- First gear of a robot's wrist-bend drive, on a servo motor.
- Datum: motor face, distances along the shaft.
- Shaft: 19 mm, shoulder at 6, end at 40, key 6 x 6 mm, M6 thread in its end for a screw and washer.
- Meshes with a 57-tooth wheel, module 1.5, 12 mm wide from 50 to 62, with 69 mm between centres.
- Another drive's wheel turns from 32 to 44 and comes within 24.7 mm of the shaft's axis. It has the same teeth and centre distance, and is in place before the motor.
- Goes in with the motor through a 62 mm hole.
- 7 N m at peak, reversing, 4800 rpm, in grease.
- The maker cannot finish flanks after hardening.
- 800 a year.

Centre distance and wheel fix the teeth: 2 × 69 / 1.5 - 57 = 35. The tip circle is 55.5 mm, so the gear passes the 62 mm hole with 3 mm all round. On the way in, its teeth reach 3 mm into the other drive's wheel. They slide through that wheel's gaps, and are still in them when they meet their own wheel, 6 mm further on. The motor is turned a little to find the gaps of each, with the other drive's brake released so that its wheel can turn along.

The mesh lies beyond the shaft's end, so the gear is a sleeve, 57 mm long, from the shoulder to 63 mm. It grips 34 mm of shaft and carries its teeth in front. The sleeve is only 32 mm across, which clears the neighbouring wheel by almost 9 mm. The teeth are 14 mm wide and overlap the wheel by 1 mm on each side.

At peak the teeth carry 7 / 0.026 = 270 N, about 40 MPa at the root, which is low. Case hardening is there for wear. 16MnCr5 is turned, hobbed, hardened and ground in the bore. The flanks stay as hardened, so each tooth is thinned by 0.06 mm to leave room for distortion.

The model, in CadQuery:

```python
"""Bend pinion.

The toothed end lies at z = 0, 63 mm from the motor's face, and z runs back towards the motor.
WHEEL_X is on another scale, on which the motor's face lies at W_MOTOR_X.
"""

import math
import cadquery as cq

SHAFT = 19
KEY_WIDTH, KEY_HUB = 6, 2.8  # DIN 6885-1; hub: the depth in the hub
W_MODULE, W_PINION = 1.5, 35
BACKLASH = 0.06
W_MOTOR_X = 62
WHEEL_W, WHEEL_X = 12, 112  # the rear face of the bend wheel
HUB_R = 16


def polar(r, angle):
    return (r * math.cos(math.radians(angle)), r * math.sin(math.radians(angle)))


def tip(module, teeth):
    return module * (teeth + 2) / 2


def bore_of(d, start, end):
    return [(d / 2 + 0.5, start), (d / 2, start + 0.5), (d / 2, end - 0.5), (d / 2 + 0.5, end)]


def half_tooth(module, teeth, r):
    """Half the angle that an involute tooth takes at this radius."""
    involute, base = lambda a: math.tan(a) - a, module * teeth / 2 * math.cos(math.radians(20))
    return math.degrees((math.pi * module / 2 - BACKLASH) / (module * teeth) + involute(math.radians(20)) - involute(math.acos(min(base / r, 1))))


length, r = WHEEL_X + WHEEL_W + 1 - W_MOTOR_X - 6, tip(W_MODULE, W_PINION)
teeth_l = WHEEL_W + 2
outside = [(r, 0), (r, teeth_l), (HUB_R, teeth_l), (HUB_R, length)]
inside = bore_of(SHAFT, 0, length)

blank = cq.Workplane("XZ").polyline([*outside, *inside[::-1]]).close().revolve(360, (0, 0), (0, 1))
keyway = cq.Workplane("XY").box(SHAFT / 2 + KEY_HUB, KEY_WIDTH, length, centered=(False, True, False))

radii = [W_MODULE * (W_PINION / 2 + rise) for rise in (-1.25, 0, 1.1)]
left, right = (
    [polar(r, side * (180 / W_PINION - half_tooth(W_MODULE, W_PINION, r)) + 180 / W_PINION) for r in radii]
    for side in (1, -1)
)
gap = (
    cq.Workplane("XY")
    .moveTo(*left[0])
    .threePointArc(left[1], left[2])
    .lineTo(*right[2])
    .threePointArc(right[1], right[0])
    .close()
    .extrude(teeth_l)
    .val()
)
gaps = cq.Workplane("XY").polarArray(0, 0, 360, W_PINION).eachpoint(lambda loc: gap.moved(loc))

result = blank.cut(keyway).cut(gaps)
```
